A glass cell, 72 mm across with a 6 mm round at its foot, must stand centred over a magnetic stirrer on an instrument's steel deck, and a hand may press it down with 30 N. Taking the cell's axis and the deck's top as datum, the deck has a 48 mm window, pressed posts out to 36 mm radius, and three M3x8 screws from below through 1.5 mm of sheet on an 82 mm circle at 30°, 150° and 270°; the magnets, on a rotor 34 mm across, turn with their faces 1 mm below the datum and drag a bar whose centre is 5 mm above the cell's underside. Spilt methanol and iodine must not pass through any of these openings, the deck is flat out to 54 mm radius, and 300 holders are made a year.

The floor has to let the field through and still carry the cell, so it is plastic and thin. I turn the holder from acetal, which stands methanol; iodine stains it, so spills want wiping.

The floor is 2 mm thick. A recess 50 mm across and 0.8 mm deep under it leaves 1.8 mm over the magnets. If the whole 30 N pressed on that 50 mm disc, simply supported, it would sag about 0.2 mm.

The bore is 73.5 mm, 0.75 mm round the cell, with a 2.5 mm rounded mouth that guides the glass in. The ring is 100 mm across and 12 mm high.

The screws enter threads 7.5 mm deep, in holes that stop 2.5 mm below the top, so no liquid gets in from above. Outside them a groove 1.6 mm deep holds an O-ring of 90 x 2 mm, squeezed by 20%. It encloses the window, the posts and the screws.

The model, in build123d:

```python
"""Holder. Locates the cell over the magnets; it is screwed flat onto the deck, and its O-ring lies outside the window and every hole."""

import math
from build123d import *

HOLDER_D, HOLDER_H, HOLDER_EDGE, HOLDER_BORE, HOLDER_LEAD_IN = 100, 12, 5, 73.5, 2.5
HOLDER_FLOOR, RECESS_D, RECESS_DEPTH = 2, 50, 0.8  # the recess clears the rotor
HOLDER_PCD, HOLDER_THREAD, HOLDER_DRILL = 82, 7.5, 9.5
HOLDER_SCREWS = [(HOLDER_PCD / 2 * math.cos(math.radians(a)), HOLDER_PCD / 2 * math.sin(math.radians(a))) for a in (30, 150, 270)]
SEAL_BORE = 90
GROOVE_W = 3
GROOVE_DEPTH = 1.6
BASE = (Align.CENTER, Align.CENTER, Align.MIN)


def half_section(*corners):
    """Half section of a round piece: (radius, height), and a third number where the corner is rounded."""
    with BuildSketch(Plane.XZ) as section:
        with BuildLine():
            Polyline(*[c[:2] for c in corners], close=True)
        make_face()
        for r, z, radius in (c for c in corners if len(c) == 3):
            fillet(section.vertices().sort_by_distance((r, z, 0))[0], radius)
    return section.sketch


rim, bore, groove, floor = HOLDER_D / 2, HOLDER_BORE / 2, SEAL_BORE / 2, RECESS_DEPTH + HOLDER_FLOOR
with BuildPart() as holder:
    revolve(half_section((0, RECESS_DEPTH), (RECESS_D / 2, RECESS_DEPTH, 0.5), (RECESS_D / 2, 0), (groove, 0), (groove, GROOVE_DEPTH),
                         (groove + GROOVE_W, GROOVE_DEPTH), (groove + GROOVE_W, 0), (rim - 0.4, 0), (rim, 0.4), (rim, HOLDER_H, HOLDER_EDGE),
                         (bore, HOLDER_H, HOLDER_LEAD_IN), (bore, floor, 1), (0, floor)), Axis.Z)
    with Locations(*HOLDER_SCREWS):
        Cylinder(1.5, HOLDER_THREAD, align=BASE, mode=Mode.SUBTRACT)
        Cylinder(1.25, HOLDER_DRILL, align=BASE, mode=Mode.SUBTRACT)

result = holder.part
```
